A 0.74 kg touch panel on a dispensing station stands in a plastic shell whose open rear needs a back; its 3 mm wall ends there in an outline 246 mm wide and 200 mm high at the sides, with 11 mm of crown above and below. From the shell's middle, seen from the front, the panel has M4 threads 37.5 mm either side at 53.5 mm up and 21.5 mm down, the shell has bosses for 3.5 mm tapping screws at 114 mm either side and 91 mm up and down, and a 6 mm lead enters 80 mm left and 38 mm down. Between 22 mm up and 34 mm down, the shell's rear edge swells on the left by up to 7 mm. An 8 mm thick, 45 mm high arm comes from the left behind it, centred 6 mm down, with M5 holes 100 and 60 mm left, and runs on past the panel's lower threads; fingers press the screen all day, and 50 are needed a year.

Flat sheet is enough here, because the arm can carry the panel directly. The panel's two lower screws pass through arm and sheet together, so its weight and the finger pushes go into the 8 mm arm, and the sheet mainly holds the shell.

I use 2 mm DC01, cut by laser and powder coated against handling. It has no folds and no threads: the arm's M5 screws take nuts inside, the panel has threads of its own, and the tapping screws cut theirs in the shell's bosses.

The sheet lies on the shell's rear edge. It is 245 mm wide and stays 0.5 mm inside the shell's outline, so it covers most of the 3 mm wall and its edge doesn't stand out. Only at the swell on the left does more of the shell's edge show beside it, up to 7.5 mm. The crown is cut as a plain arc.

The holes are 4.5 mm for the panel, 5.5 mm for the arm and 4 mm for the shell. A 10 mm hole takes a grommet, so the lead doesn't rub on the sheet.

The part in OpenSCAD (millimetres):

```openscad
// Screen back.

$fn = 96;

eps = 0.01;

// The four points at +-a, +-b from a centre.
function grid(a, b, centre = [0, 0]) =
    [for (i = [-1, 1], j = [-1, 1]) centre + [i * a, j * b]];

CLEARANCE_M4 = 4.5;
CLEARANCE_M5 = 5.5;
HOOD_T = 2;
SCREEN_AT = [564, 58, 1353];
SHELL_W = 272;
SHELL_H = 226;
SHELL_CROWN = 11;
SHELL_WALL = 3;
SHELL_TAPER = 13;
BEZEL_Z = 16;
SCREEN_VESA = grid(37.5, 37.5, [0, BEZEL_Z]);  // VESA 75
SHELL_SCREWS = grid(114, 91);
SHELL_WAY = [-80, -38];
SHELL_WAY_D = 10;
ARM_Z = 1347;
ARM_SCREWS = [for (x = [-100, -60]) [x, ARM_Z - SCREEN_AT[2]]];

// Round holes, down from z = 0.
module hole(places, d, depth) {
    for (p = places)
        translate([p[0], p[1], -depth - eps])
            cylinder(d = d, h = depth + 2 * eps);
}

// Crowned above and below; the crown is an arc.
module shell_outline(inset) {
    w = SHELL_W / 2 - inset;
    h = SHELL_H / 2 - inset;
    crown_r = (w * w + SHELL_CROWN * SHELL_CROWN) / (2 * SHELL_CROWN);
    corner_r = 9 - min(inset, SHELL_WALL);

    offset(r = corner_r)
        offset(delta = -corner_r)
            intersection() {
                square([2 * w, 2 * h + 4 * SHELL_CROWN], center = true);
                translate([0, h + SHELL_CROWN - crown_r])
                    circle(crown_r, $fn = 720);
                translate([0, crown_r - h - SHELL_CROWN])
                    circle(crown_r, $fn = 720);
            }
}

module screen_back() {
    t = HOOD_T;
    difference() {
        translate([0, 0, -t])
            linear_extrude(t)
                shell_outline(SHELL_TAPER + 0.5);
        hole(SHELL_SCREWS, 4, t);
        hole(SCREEN_VESA, CLEARANCE_M4, t);
        hole(ARM_SCREWS, CLEARANCE_M5, t);
        hole([SHELL_WAY], SHELL_WAY_D, t);
    }
}

screen_back();
```
